Two racks and a pinion keep the jaws of a carton clamp in step. The pinion turns on this fixed axle, which crosses a beam inside a larger square frame. Positions are along the axle from the beam's middle, left negative.

- Pinion: 10 mm bore, 16 mm wide, centred, 20 mm over its teeth. It goes in from the left, after the racks.
- A guide for the racks sits on the axle too, with a 10 mm bore from 8 to 21 mm.
- Beam walls: from -25 to -22 mm with a 22 mm bore, and from 22 to 25 mm with a 10 mm bore.
- Frame: outer left face at -50 mm with a 22.5 mm hole; inner right face at 45 mm, with a countersunk hole for an M5 screw from outside.
- If one jaw is blocked, both racks push the pinion the same way, up to 2.5 kN in all, as the jaws open.

Nothing may stick out on the left. 150 a year.

The pinion can only enter through the left wall, so that bore is wider than its teeth. The axle must then fill the bore again. Hence two diameters: 22 mm on the left, and 10 mm through pinion, rack guide and right wall.

The step lies 0.2 mm from the pinion's face and keeps it in place. The left end is flush with the frame. The right end meets the frame's inner face, where an M5 thread lets one screw hold the axle. A smooth left end would give no grip: the axle could turn along with its screw, above all when the screw is undone after thread locker has set. So that end has a screwdriver slot, 2 mm wide and 3 mm deep.

The blocked jaw decides the material. Across 47 mm between the walls, 2.5 kN spread over the pinion's 16 mm gives 24 N m, or about 250 MPa in the 10 mm part. 42CrMo4 carries that with a good margin. The axle is turned from both ends, slotted with a 2 mm cutter and left bare.

The part in FreeCAD (millimetres):

```python
"""Pinion axle."""

import math
import FreeCAD as App
import Part
from FreeCAD import Vector

YOKE_W = 100
YOKE_WALL = 5
RACK_W = 16
PINION_BORE, PINION_PORT = 10, 22
PITCH = {5: 0.8}
TAP_DRILL = {5: 4.2}
POINT = math.tan(math.radians(31)) / 2  # a drill's point, in diameters


def spin(profile):
    """Revolves (radius, z) points about Z."""
    points = [Vector(0, r, z) for r, z in profile]
    face = Part.Face(Part.makePolygon(points + points[:1]))
    return face.revolve(Vector(0, 0, 0), Vector(0, 0, 1), 360)


def tapped(top, size, length):
    """A tapped hole down from top; it is drilled three pitches past its thread."""
    r, depth = TAP_DRILL[size] / 2, length + 3 * PITCH[size]
    section = [(0, 0), (size / 2, 0), (size / 2, length), (r, length), (r, depth), (0, depth + POINT * TAP_DRILL[size])]
    return spin([(radius, top - down) for radius, down in section])


SHAFT_END, SHAFT_STEP = YOKE_W / 2 - YOKE_WALL, -RACK_W / 2 - 0.2
SHAFT_OUT = [(PINION_PORT / 2 - 0.5, -YOKE_W / 2), (PINION_PORT / 2 - 0.03, 0.5 - YOKE_W / 2), (PINION_PORT / 2 - 0.03, SHAFT_STEP - 0.5),
             (PINION_PORT / 2 - 0.5, SHAFT_STEP), (PINION_BORE / 2 - 0.03, SHAFT_STEP), (PINION_BORE / 2 - 0.03, SHAFT_END - 0.5), (PINION_BORE / 2 - 0.5, SHAFT_END)]
DRIVER_SLOT_W, DRIVER_SLOT_DEEP = 2, 3  # a screwdriver holds the axle here while its screw is turned
profile = [(0, -YOKE_W / 2), *SHAFT_OUT, (0, SHAFT_END)]

piece = spin(profile)
piece = piece.cut(tapped(SHAFT_END, 5, 13))
slot = Part.makeBox(DRIVER_SLOT_W, PINION_PORT + 1, 2 * DRIVER_SLOT_DEEP,
                    Vector(-DRIVER_SLOT_W / 2, -(PINION_PORT + 1) / 2, -YOKE_W / 2 - DRIVER_SLOT_DEEP))
piece = piece.cut(slot)

result = piece
Part.show(result)
```
